In the crank hub of a robot's levelling linkage, two matched 30 x 55 x 13 angular-contact bearings sit in a 55 mm bore, 9 mm apart, with an inner spacer of 37 mm outside diameter between their inner rings. Design the ring between the outer rings, whose faces reach from 46.8 to 55 mm across: it passes up to 2 kN along the axis, and its length, equal to the inner spacer's, keeps the bearings' preload. Grease arrives from a nipple in the hub's wall, halfway along the gap and at no fixed angle to the ring, and must reach both bearings; 400 hubs are built a year.

The preload hangs on two lengths being equal, so this ring and the inner one are ground to 9 mm together. Steel C45 holds that length and is cheap to turn from tube.

The ring is 54.9 mm outside, a sliding fit in the hub, and 47 inside, so it backs nearly the whole face of each outer ring. That leaves 5 mm to the inner spacer for grease.

The nipple may meet the ring at any angle. I therefore turn a groove round the middle, 4 mm wide and 2 deep, and drill four 3 mm holes from it to the inside. Grease runs round the groove, through the nearest hole and out to both sides.

The groove leaves a wall of just under 2 mm. Less the holes, that is about 277 mm² under 2 kN, or 7 MPa, so the ring hardly shortens. The end faces have 0.3 mm chamfers, to keep burrs off the bearings.

The model, in build123d:

```python
"""Outer spacer."""

import math
from typing import NamedTuple
from build123d import *

X, Y, Z = Vector(1, 0, 0), Vector(0, 1, 0), Vector(0, 0, 1)
ORIGIN = Vector(0, 0, 0)
CUT = Mode.SUBTRACT
POINT = 0.182            # length of a 140 degree drill point over its diameter


class Holes(NamedTuple):
    """A pattern of like holes: spots lie on the face, way points out of the metal."""
    name: str
    spots: list
    way: Vector
    d: float
    depth: float
    kind: str = "drill"   # drill, ream or tap
    through: bool = True
    bore: tuple = None    # counterbore or spot face: diameter, depth
    sink: float = 0       # countersink diameter
    pitch: float = 0
    above: float = 0      # metal that stands over the face before drilling

    @property
    def core(self):
        return round(self.d - self.pitch + 0.001, 1) if self.kind == "tap" else self.d

    @property
    def drilled(self):
        return self.depth + (0 if self.through else 2 * self.pitch + 2 * (self.kind == "ream"))


def facing(at, way):
    """The plane at a point whose normal is way."""
    return Plane(Vector(at), x_dir=Y if abs(way.X) > 0.9 else (X - way * way.X).normalized(), z_dir=way)


HUB_BEARING = (30, 55, 13)
SPACER_L = 9
SPACER_GROOVE = (4, 2)
SPACER_HOLE = 3


def outline(corners, inset=0):
    """The closed wire through corners (x, y) or (x, y, radius), moved inward by inset."""
    points = [Vector(c[0], c[1]) for c in corners]
    turning = math.copysign(1, sum(a.cross(b).Z for a, b in zip(points, points[1:] + points[:1])))
    ends = []
    for k, corner in enumerate(corners):
        u, v = (points[k] - points[k - 1]).normalized(), (points[(k + 1) % len(points)] - points[k]).normalized()
        turn = math.atan2(u.cross(v).Z, u.dot(v))
        at = points[k] + Z.cross(u + v) * (turning * inset / (1 + u.dot(v)))
        radius = max(corner[2] - inset * turning * math.copysign(1, turn), 0.5) if len(corner) > 2 else 0
        run = radius * math.tan(abs(turn) / 2)
        ends.append((at - u * run, u, at + v * run))
    edges = []
    for (start, way, end), (following, *_) in zip(ends, ends[1:] + ends[:1]):
        if (end - start).length > 1e-6:
            edges.append(Edge.make_tangent_arc(start, way, end))
        if (following - end).length > 1e-6:
            edges.append(Edge.make_line(end, following))
    return Wire(edges)


def sketch(corners, plane=Plane.XY, inset=0):
    return Face(plane * outline(corners, inset))


def half_section(corners):
    """A section (radius, z) to revolve about Z."""
    return sketch(corners, Plane.XZ)


def spun(corners, at=ORIGIN, way=Z):
    """A solid of revolution (radius, height) about way."""
    return facing(at, way) * Solid.revolve(half_section(corners), 360, Axis.Z)


def drill(*patterns):
    """Cuts hole patterns from the piece that is being built."""
    tools = []
    for holes in patterns:
        top, r, core = holes.above + 1, holes.d / 2, holes.core / 2
        if holes.bore:
            mouth = [(holes.bore[0] / 2, top), (holes.bore[0] / 2, -holes.bore[1]), (r, -holes.bore[1])]
        else:
            mouth = [(holes.sink / 2, top), (holes.sink / 2, 0), (r, r - holes.sink / 2)] if holes.sink else [(r, top)]
        if holes.through:
            foot = [(r, -holes.depth - 0.5), (0, -holes.depth - 0.5)]
        else:
            foot = [(r, -holes.depth), (core, -holes.depth)] * (core < r)
            foot += [(core, -holes.drilled), (0, -holes.drilled - POINT * holes.core)]
        tools += [spun([(0, top), *mouth, *foot], spot, holes.way) for spot in holes.spots]
    if tools:
        add(tools, mode=CUT)


def broken(corners, size=0.5, at=None):
    """A turned section with its outer corners chamfered: all of them, or those listed."""
    points, out = [Vector(c) for c in corners], []
    turning = math.copysign(1, sum(a.cross(b).Z for a, b in zip(points, points[1:] + points[:1])))
    for k, p in enumerate(points):
        u, v = (p - points[k - 1]).normalized(), (points[(k + 1) % len(points)] - p).normalized()
        cut = p.X > 0 and u.cross(v).Z * turning > 0.99 and (at is None or k in at)
        out += [(round(q.X, 3), round(q.Y, 3)) for q in ((p - u * size, p + v * size) if cut else (p,))]
    return out


def turned(section, *patterns):
    """A piece that is one revolved section and some holes."""
    with BuildPart() as piece:
        revolve(half_section(section), Axis.Z)
        drill(*patterns)
    return piece.part


def sleeve_section(inner, outer, length, groove=None):
    """groove: the width and depth of one round the middle."""
    r, middle = outer / 2, length / 2
    waist = [(r - groove[1] * sunk, middle + s * groove[0] / 2) for sunk, s in ((0, -1), (1, -1), (1, 1), (0, 1))] if groove else []
    corners = [(inner / 2, 0), (r, 0), *waist, (r, length), (inner / 2, length)]
    return broken(corners, 0.3, (0, 1, len(corners) - 2, len(corners) - 1))


SPACER_BORE, SPACER_D = 47, HUB_BEARING[1] - 0.1
OUTER_SPACER_SECTION = sleeve_section(SPACER_BORE, SPACER_D, SPACER_L, SPACER_GROOVE)
SPACER_HOLES = [Holes("grease holes", [Z * (SPACER_L / 2) + way * (SPACER_D / 2 - SPACER_GROOVE[1])], way, SPACER_HOLE,
                      (SPACER_D - SPACER_BORE) / 2 - SPACER_GROOVE[1]) for way in (X, Y, -X, -Y)]

result = turned(OUTER_SPACER_SECTION, *SPACER_HOLES)
```
